A toy robot has an oval standby button on its belly, which works a small switch on the circuit board behind. Design the cap. Heights count from the board's front face, on the switch's axis.

- Switch: body 6 × 6, 3.6 high; round plunger 3.5 mm across, its top at 9.5; travel 0.3 mm.
- Shell: an opening with round ends, 11.8 × 8.8 mm, its long side across. The shell's back face is at 8.9 and its front face at 14.0.
- The cap must stand far enough out for a child's finger, not rattle, and not come out through the shell.
- It goes in from behind, before the board.
- 100,000 a year, for indoor play.

The cap has to be trapped by the shell yet move freely with the plunger. It is moulded in black ABS, in one piece that opens straight.

The body is 11.4 × 8.4 mm, which leaves 0.2 mm a side in the opening. It rises to 15.6, so it stands 1.6 mm proud, well over the 0.3 mm travel. The top is stepped in by 1 mm and bevelled.

A 1.4 mm flange, 13.8 × 10.2, is wider than the opening and keeps the cap in. Its face stops at 8.5, 0.4 mm behind the shell, so scatter in the board's height doesn't hold the switch pressed.

Underneath, a 3.7 mm round bore with a 0.3 mm chamfer at its mouth goes over the 3.5 mm plunger. Alone it would rattle, so three pointed ribs from 8.5 to 9.5 reach in to a 3.4 mm circle; their lower ends slope to let the plunger in, and their tips crush at about 10 N. A hexagonal socket 3.4 mm across flats would stop the rattle too, but grip far too hard: 0.1 mm of overlap on 3.5 mm is 2.9%, and in solid ABS, 2.4 mm deep, that takes some 100 N to push on, all of it through a switch that bears about 30 N. Once the board is in, one push on the button seats it on the plunger. A 2.6 mm core runs on above the bore and leaves 2 mm at the top.

CAD program (build123d, mm):

```python
"""Standby button."""

import math
from build123d import *

STANDBY_SIZE = (11.4, 8.4)
STANDBY_SEAT = 30
STANDBY_TOP = 36.6
MAIN_SEAT = 21
PLUNGER_D = 3.5
PLUNGER_H = 9.5
BUTTON_BORE, BUTTON_GRIP = PLUNGER_D + 0.2, PLUNGER_D - 0.1  # ribs in the cap's bore reach in to the smaller circle and stop it rattling
BUTTON_GAP = 0.4  # the cap's flange, this far behind the shell, keeps it in


def tan(angle):
    return math.tan(math.radians(angle))


def inset(points, by):
    """The polygon with all its sides moved in."""
    pairs = list(zip(points, [*points[1:], points[0]]))
    way = math.copysign(1, sum(a[0] * b[1] - a[1] * b[0] for a, b in pairs))
    normals = [Vector(a[1] - b[1], b[0] - a[0]).normalized() * way for a, b in pairs]
    moved = [Vector(*p) + (m + n) * (by / (1 + m.dot(n))) for p, m, n in zip(points, [normals[-1], *normals], normals)]
    return [(p.X, p.Y) for p in moved]


def prism(points, h0, h1, draft=1.0, at=None):
    """A drafted prism with this outline at height `at`; a positive draft narrows it upward."""
    at = h0 if at is None else at
    return Solid.make_loft([Wire.make_polygon([(u, v, h) for u, v in inset(points, (h - at) * tan(draft))]) for h in (h0, h1)], ruled=True)


def post(place, d, h0, h1, draft=0.0, at=None):
    """A round post, d across at height `at`; a positive draft narrows it upward."""
    r0, r1 = (d / 2 - (h - (h0 if at is None else at)) * tan(draft) for h in (h0, h1))
    base = Plane((*place, h0))
    return Solid.make_cone(r0, r1, h1 - h0, base) if draft else Solid.make_cylinder(r0, h1 - h0, base)


def oval(place, length, width, h0, h1, draft=0.0, angle=0, at=None):
    """A post with round ends, its length along u unless turned."""
    def outline(h):
        r, c = width / 2 - (h - (h0 if at is None else at)) * tan(draft), (length - width) / 2
        return Wire([Edge.make_line((-c, -r, h), (c, -r, h)), Edge.make_three_point_arc((c, -r, h), (c + r, 0, h), (c, r, h)),
                     Edge.make_line((c, r, h), (-c, r, h)), Edge.make_three_point_arc((-c, r, h), (-c - r, 0, h), (-c, -r, h))])
    return Pos(*place) * Rot(0, 0, angle) * Solid.make_loft([outline(h0), outline(h1)], ruled=True)


def cut(*tools):
    add([s for tool in tools for s in tool.solids()], mode=Mode.SUBTRACT, clean=False)


def join(*bodies):
    add([s for body in bodies for s in body.solids()], clean=False)


def button_ribs():
    """Three pointed ribs at the bore's far end, whose tips crush on the plunger; their lower ends slope to let it in."""
    tip, start = BUTTON_GRIP / 2, PLUNGER_H - 1
    rib = prism([(tip, 0), (tip + 0.3, -0.3), (tip + 0.3, 0.3)], start - 0.1, PLUNGER_H + 0.2, 0)
    slope = post((0, 0), BUTTON_BORE, start - 0.2, PLUNGER_H, 45, start)
    return [Rot(0, 0, 90 + 120 * k) * rib - slope for k in range(3)]


(long, wide), seat, top = STANDBY_SIZE, STANDBY_SEAT - MAIN_SEAT - 0.1 - BUTTON_GAP, STANDBY_TOP - MAIN_SEAT
with BuildPart() as button:
    with BuildSketch(Plane.XY.offset(seat - 1.4)):
        SlotOverall(long + 2.4, wide + 1.8)
    extrude(amount=1.4)
    join(oval((0, 0), long, wide, seat, top - 0.8, 0.6), oval((0, 0), long - 2, wide - 2, top - 0.8, top, 35))
    cut(post((0, 0), BUTTON_BORE, 0, PLUNGER_H), post((0, 0), 2.6, 0, top - 2))
    cut(post((0, 0), BUTTON_BORE + 0.6, seat - 2, seat - 1, 45, seat - 1.4))  # the chamfer at the bore's mouth
    join(*button_ribs())

result = button.part
```
